- Carries computer, power supply, switchgear and safety board in a surgical robot's cart. Load 9 kg, also while rolling.
- Datum: the carrying face; x forward, y left, in mm.
- Four frame posts: inner faces at y ±170, centres at x 215 and −280, 7 mm holes 16 below the face. Being welded, they may stand 2 mm out of place.
- M4 points: computer x −38 and −282, y ±118; supply x −9.5 and 219.5, y 59.5 and 150.5; two contactors x 155 and 225, y −20 and −110; relay x 136 and 224, y 25.
- M3 points of the board, which lies 6 above the face: x −0.5 and 110.5, y 25.5 and −135.5; also (−0.5, −33) and (110.5, −50).
- A controller ends 86 below, so no hand reaches the underside.
- 60 a year.

Nine kilograms is little for 2 mm steel; fixing everything from above is the harder part. So the nuts are pressed into the sheet: fourteen 5.4 mm holes for M4 nuts, and six of 4.2 mm for the standoffs that lift the board.

Galvanised sheet needs no paint. The laser cuts every hole while the blank is flat, and two bends finish the tray.

The flanges turn down 28 mm. They stiffen the length and carry four 6.4 mm holes for M5 nuts, 16 mm below the face, opposite the holes in the posts. The tray is 334 mm wide between posts 340 mm apart. That leaves 3 mm a side, to be filled with shims picked to suit each weldment. It is 539 mm long, 22 mm past the post centres at each end.

The shims correct only the gap. An M5 screw has 1 mm of play all round in a 7 mm hole, so a post that is drilled before welding and stands 2 mm out lengthwise or in height misses its nut by 1 mm. The frame's designer is therefore asked to drill the posts after welding, through one template for all four, with each 7 mm hole within 0.5 mm of its nut's nominal place. That leaves 0.5 mm for the tray's own bends and nuts. The 11 mm holes in the posts' outer walls, which let the screws' heads in, go through the same template, or the heads would miss them instead. The tray's holes stay at the nominal places.

The model, in build123d:

```python
"""Upper shelf, drawn with its carrying face at z = 0, x to the cart's left and y to its rear."""

import math
from build123d import *

def corners(length, width, about=(0, 0)):
    return [(about[0] + u * length / 2, about[1] + v * width / 2) for u, v in ((1, -1), (1, 1), (-1, 1), (-1, -1))]


CLINCH = {3: (4.2, 6.3, 1.5), 4: (5.4, 7.9, 2), 5: (6.4, 8.7, 2)}  # self-clinching nuts: shank, body, height
PLATE_TOP = 182
FRAME_TUBE = 40
FRAME_Y = 190
POSTS_X = (215, -280)
SHELF_Z = (350, 530)
FRAME_GAP = 3  # between the welded frame and the sheet parts that slide into it
UNITS = {
    "Transformer": (160, 0, PLATE_TOP, 200, 200, 130),
    "Backup unit": (-170, 0, PLATE_TOP, 260, 220, 150),
    "Controller": (-40, 0, SHELF_Z[0], 357, 290, 94),
    "Computer": (-160, 0, SHELF_Z[1], 230, 260, 90),
    "Power supply": (105, 105, SHELF_Z[1], 215, 115, 30),
}
CONTACTORS, CONTACTOR_SIZE = [(190, -20), (190, -110)], (58, 45, 57)
RELAY_AT, RELAY_SIZE = (180, 25), (76, 22.5, 85)
SAFETY_BOARD, SAFETY_BOARD_AT, SAFETY_PROPS = (120, 170), (55, -55), [(-55.5, 22), (55.5, 5)]
STANDOFF = {3: 4.2, 4: 7.1}  # clinch standoffs: thread, shank
CUT = Mode.SUBTRACT
CENTRE = [(0, 0)]
ALONG_X = Plane.YZ  # sketch (y, z), extruded along x


def flank(profile):
    """The edges of a wall's profile of (inset, z) or (inset, z, radius) points, in the XZ plane with +x outward."""
    points, edges = [Vector(-p[0], 0, p[1]) for p in profile], []
    last = points[0]
    for k, point in enumerate(points[1:], 1):
        if len(profile[k]) == 2:
            edges.append(Edge.make_line(last, point))
            last = point
        else:
            u, v = (points[k - 1] - point).normalized(), (points[k + 1] - point).normalized()
            leg = profile[k][2] / math.tan(math.radians(u.get_angle(v)) / 2)
            edges += [Edge.make_line(last, point + u * leg), Edge.make_tangent_arc(point + u * leg, -u, point + v * leg)]
            last = point + v * leg
    return edges


def boss(d, z0, z1, at=CENTRE, on=Plane.XY, mode=Mode.ADD):
    with BuildSketch(on.offset(z0)) as sketch:
        with Locations(*at):
            Circle(d / 2)
    extrude(sketch.sketch, amount=z1 - z0, dir=on.z_dir, mode=mode)


def hole(d, z0, z1, at=CENTRE, on=Plane.XY):
    boss(d, z0, z1, at, on, CUT)


def folded(fold, thickness, y0, y1):
    """Bent sheet: fold is its middle line's corners in (x, z) and its inner radius."""
    points, radius = [Vector(p) for p in fold[0]], fold[1]
    lefts = [Vector(0, 0, 1).cross(b - a).normalized() for a, b in zip(points, points[1:])]
    sides = []
    for side in (thickness / 2, -thickness / 2):
        row = []
        for p, m, n in zip(points, lefts[:1] + lefts, lefts + lefts[-1:]):
            q, turn = p + (m + n) * (side / (1 + m.dot(n))), m.cross(n).Z * side
            row.append((-q.X, q.Y, radius + thickness * (turn < 0)) if turn else (-q.X, q.Y))
        sides.append(flank(row))
    ends = [Edge.make_line(sides[0][k] @ -k, sides[1][k] @ -k) for k in (0, -1)]
    extrude(Pos(0, y0) * Face(Wire(sides[0] + sides[1] + ends)), amount=y1 - y0, dir=(0, 1, 0))


def unit_feet(length, width, about=(0, 0)):
    return corners(length + 14, width - 24, about)


def feet_on(z):
    return [p for x, y, level, length, width, _ in UNITS.values() if level == z for p in unit_feet(length, width, (x, y))]


SHELF_HALF = FRAME_Y - FRAME_TUBE / 2 - FRAME_GAP
SHELF_FOLD = [(1 - SHELF_HALF, -28), (1 - SHELF_HALF, -1), (SHELF_HALF - 1, -1), (SHELF_HALF - 1, -28)], 2


def board_holes(size, about=(0, 0)):
    return corners(size[0] - 9, size[1] - 9, about)


SAFETY_HOLES = board_holes(SAFETY_BOARD) + SAFETY_PROPS
CONTACTOR_FEET = [(x + u * (size[0] / 2 + 6), y) for places, size in ((CONTACTORS, CONTACTOR_SIZE), ([RELAY_AT], RELAY_SIZE)) for x, y in places for u in (1, -1)]
nuts = feet_on(SHELF_Z[1]) + CONTACTOR_FEET
studs = [(SAFETY_BOARD_AT[0] + x, SAFETY_BOARD_AT[1] + y) for x, y in SAFETY_HOLES]

with BuildPart() as tray:
    folded(SHELF_FOLD, 2, -POSTS_X[0] - 22, -POSTS_X[1] + 22)
    hole(CLINCH[5][0], -FRAME_Y, FRAME_Y, [(-x, -16) for x in POSTS_X], ALONG_X)  # at the nominal places, where the posts are to be drilled after welding
    hole(CLINCH[4][0], -2, 0, [(y, -x) for x, y in nuts])
    if studs:
        hole(STANDOFF[3], -2, 0, [(y, -x) for x, y in studs])

result = tray.part
```
